The battery drawer of a cleaning robot slides out of the right flank, and this panel closes the silver, upper part of the opening. Datum: floor and machine centre, x outward, y rearward.

The opening runs from y = −78 to 134 and up to z = 454. A black panel on the same drawer ends below yours at z = 339. The surface must continue the flank: x = 285.7 at z = 341, 290 at z = 368 and about 289.5 at z = 452, with a lengthwise crown of 4,000 mm radius; these x are at its crest, y = 0. The drawer's steel front stands upright at x = 281, from y = −47 to 103 and up to z = 414, with M5 nuts at z = 400, y = −32 and 88. Screw heads, 9.5 mm wide and 2.8 high, may not stand out.

It carries no load but gets knocked by trolleys. The paint must match the flank. 300 a year.

This is a small skin that has to match a large one, so it gets the same look by the same means: 3 mm ABS, vacuum-formed, drilled and painted silver. A forming tool is affordable at 300 a year, and ABS gives under a knock.

The panel is 208 mm long and 111 high, from z = 341. That leaves an even 2 mm seam to the flank and to the black panel.

The skin stands 5 to 6 mm off the place where the screws must seat. At each screw it dips in a cone with a flat floor 16 mm across, at x = 284. The back of that floor rests on the drawer's steel, so tightening doesn't bend the skin, and the head disappears in the dimple. The holes are 6 mm for M5 screws, so the seam can be evened out.

The lower edge hangs free 59 mm below the screws. The bend at z = 368 keeps it straight lengthwise, but does little against a push. The drawer's steel, 0.4 to 1.7 mm behind the edge, stops it there; the ends beyond the steel can give further. So can the whole upper edge, which stands 52 mm above the screws and 38 mm above the steel.

The model, in FreeCAD:

```python
"""Battery hatch."""

import math
import FreeCAD as App
import Part
from FreeCAD import Vector

WALL = 3
SEAM = 1
SIDE_CROWN, END_CROWN, NOSE_R, TAIL_R = 4000, 2500, 130, 100
SHELL = (((330, 284, -393, 426), (368, 290, -402, 430)), ((368, 290, -402, 430), (690, 284, -398, 428), (1012, 267, -380, 426)))
WAIST_Z = 340
COVER_HOLE = 6
BATTERY_Y = 28
TRAY_X = (-200, 281)
HATCH_SEAT_X = TRAY_X[1] + WALL
HATCH_HALF, HATCH_Z = 104, (212, 452)
HATCH_HIGH = [(BATTERY_Y + y, 400) for y in (-60, 60)]


def plan(half, front, rear, inset=0, nose=NOSE_R, crown=END_CROWN):
    """The body's section: four crowned sides and four round corners, all tangent."""
    side, corners = Vector(half - SIDE_CROWN, 0, 0), []
    for tip, big, r in ((front, crown, nose), (rear, END_CROWN, TAIL_R)):
        way = math.copysign(1, tip)
        end = Vector(0, tip - way * big, 0)
        span, u = (end - side).Length, (end - side).normalize()
        along = ((SIDE_CROWN - r) ** 2 - (big - r) ** 2 + span**2) / (2 * span)
        centre = side + u * along + Vector(-u.y, u.x, 0) * (way * math.sqrt((SIDE_CROWN - r) ** 2 - along**2))
        a, b = (centre - end).normalize(), (centre - side).normalize()
        corners.append([centre + v * (r - inset) for v in (a, (a + b).normalize(), b)])
    right = [*corners[0], Vector(half - inset, 0, 0), *corners[1][::-1]]
    ring = [*right, Vector(0, rear - inset, 0), *(Vector(-p.x, p.y, 0) for p in right[::-1]), Vector(0, front + inset, 0), right[0]]
    return Part.Wire([Part.Arc(*ring[k : k + 3]).toShape() for k in range(0, 16, 2)])


def shell_body(inset=0):
    lower, upper = [
        Part.makeLoft([plan(half, front, rear, inset).translated(Vector(0, 0, z)) for z, half, front, rear in run], True)
        for run in SHELL
    ]
    return lower.fuse(upper).removeSplitter()


def dimples(places, inset, floor=8):
    """Shallow cones with a flat floor, in which the screw heads lie."""
    return [
        Part.makeCone(floor + inset / 5, floor + 30 + inset / 5, 13, Vector(HATCH_SEAT_X - inset, y, z), Vector(1, 0, 0))
        for y, z in places
    ]


def hatch_body(inset=0):
    body = shell_body(inset)
    for dimple in dimples(HATCH_HIGH, inset):
        body = body.cut(dimple)
    return body


def skin(body, window):
    """The wall of a body, as far as it lies in a window."""
    return body(0).common(window).cut(body(WALL))


bottom = max(HATCH_Z[0], WAIST_Z + SEAM)
window = Part.makeBox(100, 2 * HATCH_HALF, HATCH_Z[1] - bottom, Vector(200, BATTERY_Y - HATCH_HALF, bottom))
part = skin(hatch_body, window)
for y, z in HATCH_HIGH:
    part = part.cut(Part.makeCylinder(COVER_HOLE / 2, 100, Vector(200, y, z), Vector(1, 0, 0)))

result = part.removeSplitter()
Part.show(result)
```
